One small gear on a servo motor drives the roll of a robot's forearm. The motor's maker fits it, and motor and gear are replaced together.

Measured from the motor's flange face, plus toward the gears:

- Motor shaft: 15 mm outside, with a plain 10 mm bore from +4 down to −16.
- The gear goes through a 26 mm hole in the housing between +6 and +15.
- Mating wheel: module 1, 119 teeth, from +19 to +29, centre distance 68 mm.
- Peak torque 2.0 N·m, reversing, at up to 4,500 rpm, in oil.
- Tooth flanks can't be ground after hardening.
- Yearly need: 1,000.

Centre distance and module leave 2 × 68 − 119 = 17 teeth, which a standard hob cuts without undercut. The 19 mm tip passes the housing's 26 mm hole, so motor and pinion go in together.

Peak force is 2.0 / 0.0085 = 235 N, about 75 MPa at the tooth root. 16MnCr5, case-hardened, bears that and resists wear at speed. The teeth run from 18 to 30 mm, 1 mm past the wheel on each side, so small errors in depth cost no contact. They are cut 0.03 mm thin because the flanks stay as hardened.

Behind them a 14 mm neck lies below the 14.5 mm root, so the hob runs out freely.

The shank is 19 mm long and ground to 10.03 after hardening. The 0.03 mm shrink fit holds roughly 50 N·m at friction of 0.1, so it needs no key.

The part in build123d (millimetres):

```python
"""Pinion 4."""

import math
from collections import namedtuple
from build123d import *

X = Vector(1, 0, 0)
Z = Vector(0, 0, 1)
Tapped = namedtuple("Tapped", "name spots way d depth through pitch", defaults=[False, None])
Bore = namedtuple("Bore", "name at way d depth cored fit above", defaults=[0, 0, False, 4])
Flat = namedtuple("Flat", "name at way w h above", defaults=[4])
Groove = namedtuple("Groove", "name at way d width depth")
Track = namedtuple("Track", "name at way corners margin width depth")
Gear = namedtuple("Gear", "module teeth start end shift", defaults=[0])
Motor = namedtuple("Motor", "name size body length flange pilot circle screw shaft shank")


def polar(radius, angle, about=(0, 0)):
    return about[0] + radius * math.cos(math.radians(angle)), about[1] + radius * math.sin(math.radians(angle))


def corners_of(w, h, about=(0, 0)):
    return [(about[0] + u * w / 2, about[1] + v * h / 2) for u, v in ((1, 1), (-1, 1), (-1, -1), (1, -1))]


def across(axis, level=0):
    """The sketch plane square to an axis: (y, z) across X, (x, z) across Y, (x, y) across Z."""
    return Plane.YZ.offset(level) if axis.X else Plane.XZ.offset(-level) if axis.Y else Plane.XY.offset(level)


def steps(start, *rows):
    """Corners (radius, z) of a stepped round; each row is a diameter and the z at which it ends."""
    ends = [start, *(z for _, z in rows)]
    return [(d / 2, z) for (d, _), a, b in zip(rows, ends, ends[1:]) for z in (a, b)]


def turned(outside, inside=None, lead=0.5):
    """The half section of a turned piece, with a lead-in chamfer on each square outer edge."""
    loop = outside + (inside or [(0, outside[0][1]), (0, outside[-1][1])])[::-1]
    section = []
    for before, here, after in zip(loop[-1:] + loop, loop, loop[1:] + loop[:1]):
        a, b = Vector(here) - Vector(before), Vector(after) - Vector(here)
        size = min(lead, a.length / 3, b.length / 3)
        if here[0] and a.normalized().cross(b.normalized()).Z > 0.999 and size > 0.25:
            section += [tuple(Vector(here) + way.normalized() * size)[:2] for way in (-a, b)]
        else:
            section.append(here)
    return section


def tip(gear):
    return gear.module * (gear.teeth + 2 + 2 * gear.shift)


def thinning(gear):
    return round(gear.module * (BACKLASH + QUENCH_GROWTH * gear.teeth), 2)


PRESS = 0.03
BACKLASH, QUENCH_GROWTH = 0.02, 0.0004  # off each gear's teeth: of its module, and of its pitch diameter
PITCH = {3: 0.5, 4: 0.7, 5: 0.8, 6: 1, 8: 1.25, 10: 1.5, 12: 1.75, 16: 2}
WRIST_MOTOR = Motor("Wrist motor", 70, 140, 140, 8, 40, 80, 5, 15, 10)
MOTOR_NOSE, SHANK_DEPTH = 4, 20  # pilot and shaft end; the pinion's seat in the shaft
PINION_4 = Gear(1, 17, 18, 30)
BEVEL_ADDENDUM, BEVEL_DEDENDUM, BEVEL_PLAY = 0.8, 1, 0.05
KEY_SEAT = 0.6  # of the key's height, in the shaft


def pinion_section(motor, gear):
    neck = math.floor(gear.module * (gear.teeth - 2.5) - 0.3)
    return turned(steps(MOTOR_NOSE - SHANK_DEPTH + 1, (motor.shank + PRESS, MOTOR_NOSE), (neck, gear.start), (tip(gear), gear.end)))


def facing(at, way, turn=0):
    """A place at a point, with its z along way; turn counts as angles do in across()."""
    sheet = across(way)
    u, v = polar(1, turn)
    return Plane(at, x_dir=sheet.x_dir * u + sheet.y_dir * v, z_dir=way).location


def outline(corners):
    """A polygon; a third number rounds that corner."""
    with BuildSketch() as sketch:
        Polygon(*[c[:2] for c in corners], align=None)
        for c in corners:
            if len(c) > 2:
                fillet(sketch.vertices().sort_by_distance((*c[:2], 0))[0], c[2])
    return sketch.sketch


def oblong(w, h, r=0, at=(0, 0), turn=0):
    with BuildSketch() as sketch:
        with Locations(at):
            RectangleRounded(w, h, r, turn) if r else Rectangle(w, h, turn)
    return sketch.sketch


def pad(sketch, axis, start, end, mode=Mode.ADD, draft=0):
    """Extrudes a sketch along an axis of the piece, from one level to another."""
    sheet = across(axis, start)
    extrude(sheet * sketch, amount=(end - start) * sheet.z_dir.dot(axis), taper=draft, mode=mode)


def pocket(sketch, axis, start, end):
    pad(sketch, axis, start, end, Mode.SUBTRACT)


def spun(section):
    """A half section (radius, z) revolved about Z."""
    with BuildPart() as solid:
        revolve(Plane.XZ * outline(section), Axis.Z)
    return solid.part


def pitch_of(hole):
    return hole.pitch or PITCH[hole.d]


def ream_drill(cut):
    """Diameter and depth of the hole before reaming."""
    return (cut.d - 0.2, cut.depth + 1) if cut.d <= 13 else (cut.d - 0.5, cut.depth + 0.5)


def tap_drill(hole):
    """Diameter and full depth of the hole under a thread."""
    return round(hole.d - pitch_of(hole) + 0.01, 1), hole.depth + (0 if hole.through else 2 * pitch_of(hole))


def corner_of(flat):
    return min(10.5, min(flat.w, flat.h) / 2 - 0.5)


def track_line(track, aside=0):
    return outline(track.corners).wire().offset_2d(track.margin + aside)


def cutter(cut):
    """What one machined feature takes away, with its mouth at the origin."""
    if isinstance(cut, Flat):
        with BuildPart() as room:
            pad(oblong(cut.w, cut.h, corner_of(cut)), Z, 0, cut.above)
        return room.part
    if isinstance(cut, Track):
        return Solid.extrude(Face(track_line(cut, cut.width / 2), [track_line(cut, -cut.width / 2)]), Z * -cut.depth)
    r = cut.d / 2
    if isinstance(cut, Groove):
        return spun(corners_of(cut.width, 2 * cut.depth, (r, 0)))
    if isinstance(cut, Bore):
        mouth = [(r + 0.5, cut.above), (r + 0.5, 0), (r, -0.5)][not cut.above:] if cut.fit else [(r, cut.above)]
        return spun([(0, cut.above), *mouth, (r, -cut.depth), (0, -cut.depth)])
    point = math.tan(math.radians(31))
    if isinstance(cut, Tapped) and not cut.through:
        core, depth = tap_drill(cut)
        floor = [(r, -cut.depth), (core / 2, -cut.depth), (core / 2, -depth), (0, -depth - point * core / 2)]
    elif isinstance(cut, Tapped) or cut.kind == "through":
        floor = [(r, -cut.depth - 0.5), (0, -cut.depth - 0.5)]
    elif cut.kind == "sunk":
        return spun([(0, 0.5), (cut.d + 1, 0.5), (r, -r - 0.5), (r, -cut.depth - 0.5), (0, -cut.depth - 0.5)])
    elif cut.kind == "reamed":
        core, depth = ream_drill(cut)
        floor = [(r, -cut.depth), (core / 2, -cut.depth), (core / 2, -depth), (0, -depth - point * core / 2)]
    else:
        floor = [(r, -cut.depth), (0, -cut.depth - point * r * (cut.kind != "flat"))]
    return spun([(0, 0.5), (r, 0.5), *floor])


def machine(*cuts):
    """Cuts faces, seats and holes in the piece that is being built."""
    faces = [facing(cut.at, cut.way) * cutter(cut) for cut in cuts if hasattr(cut, "at")]
    holes = [facing(at, cut.way) * tool for cut in cuts if hasattr(cut, "spots") for tool in [cutter(cut)] for at in cut.spots]
    for tools in filter(None, (faces, holes)):
        add(tools, mode=Mode.SUBTRACT)


def flank(module, teeth, shift, play, root, top):
    """Points (radius, half the tooth's angle) up an involute flank of 20 degrees."""
    involute = lambda angle: math.tan(angle) - angle
    pressure = math.radians(20)
    base = module * teeth / 2 * math.cos(pressure)
    half = (math.pi / 2 + 2 * shift * math.tan(pressure) - play / module) / teeth + involute(pressure)
    foot = max(base, root)
    radii = [root] * (base > root + 0.02) + [foot, 0.6 * foot + 0.4 * top, top]
    return [(r, half - involute(math.acos(min(base / r, 1)))) for r in radii]


def gap_wire(left, right):
    """The outline of a tooth gap from its two flanks, root first."""
    edges = [Edge.make_three_point_arc(*side[-3:]) for side in (left, right)]
    edges += [Edge.make_line(*side[:2]) for side in (left, right) if len(side) > 3]
    peak = (left[-1] + right[-1]) * 0.7 - (left[0] + right[0]) * 0.2
    return Wire.combine(edges + [Edge.make_line(left[0], right[0]), Edge.make_line(left[-1], peak), Edge.make_line(peak, right[-1])])[0]


def tooth_gaps(gear):
    """All gaps of a spur gear that has a tooth on +X."""
    points = flank(gear.module, gear.teeth, gear.shift, thinning(gear), tip(gear) / 2 - 2.25 * gear.module, tip(gear) / 2 + 0.2 * gear.module)
    sides = [[Vector(polar(r, side * (180 / gear.teeth - math.degrees(half)))) for r, half in points] for side in (1, -1)]
    with BuildSketch() as sketch:
        with PolarLocations(0, gear.teeth, 180 / gear.teeth):
            add(Face(gap_wire(*sides)))
    return sketch.sketch


def bevel_flanks(gear):
    """Both flanks of the gap on +X at the outer cone distance, with the apex at the origin."""
    angle, cone = math.atan2(gear.teeth, gear.mate), gear.module * math.hypot(gear.teeth, gear.mate) / 2
    teeth = gear.teeth / math.cos(angle)
    pitch, ray = gear.module * teeth / 2, Vector(math.sin(angle), 0, math.cos(angle))
    points = flank(gear.module, teeth, gear.shift, BEVEL_PLAY / 2, pitch + gear.module * (gear.shift - BEVEL_DEDENDUM), pitch + gear.module * (gear.shift + BEVEL_ADDENDUM + 0.25))
    sides = [[Vector(*polar(r * math.cos(angle), side * math.degrees(math.pi / teeth - half) / math.cos(angle)), cone * math.cos(angle) - (r - pitch) * math.sin(angle))
              for r, half in points] for side in (1, -1)]
    return [[p * (cone / p.dot(ray)) for p in side] for side in sides]


def bevel_gaps(gear):
    """All gaps of a bevel gear. They shrink toward the apex along a spiral of even angle."""
    near, far = 0.55 if gear.teeth == gear.mate else 0.74, 1.04
    wind = math.tan(math.radians(gear.spiral)) * math.hypot(gear.teeth, gear.mate) / gear.teeth
    sizes = [near + (far - near) * k / 6 for k in range(7)]
    gap = Solid.make_loft([Rot(0, 0, math.degrees(wind * math.log(size))) * gap_wire(*[[p * size for p in side] for side in bevel_flanks(gear)]) for size in sizes])
    return [Rot(0, 0, (k + 0.5) * 360 / gear.teeth) * gap for k in range(gear.teeth)]


def keyway_top(key):
    return key.shaft / 2 + (1 - KEY_SEAT) * key.width + 0.1


def keyway(key, section, end=None):
    pocket(oblong(keyway_top(key), key.width, 0, (keyway_top(key) / 2, 0)), Z, min(z for _, z in section), end or max(z for _, z in section))


def key_shape(key, at):
    with BuildSketch() as sketch:
        with Locations((0, at)):
            SlotOverall(key.length, key.width, rotation=90)
    return sketch.sketch


def key_floor(key):
    return key.shaft / 2 - KEY_SEAT * key.width


def round_piece(section, *cuts, gear=None, bevel=None, hub_key=None, keyway_end=None, shaft_key=None):
    with BuildPart() as piece:
        revolve(Plane.XZ * outline(section), Axis.Z)
        machine(*cuts)
        if hub_key:
            keyway(hub_key, section, keyway_end)
        if shaft_key:
            pocket(key_shape(shaft_key, shaft_key.at), X, key_floor(shaft_key), shaft_key.shaft)
        if gear:
            pocket(tooth_gaps(gear), Z, gear.start, gear.end)
        if bevel:
            add(bevel_gaps(bevel), mode=Mode.SUBTRACT)
    return piece.part


result = round_piece(pinion_section(WRIST_MOTOR, PINION_4), gear=PINION_4)
```
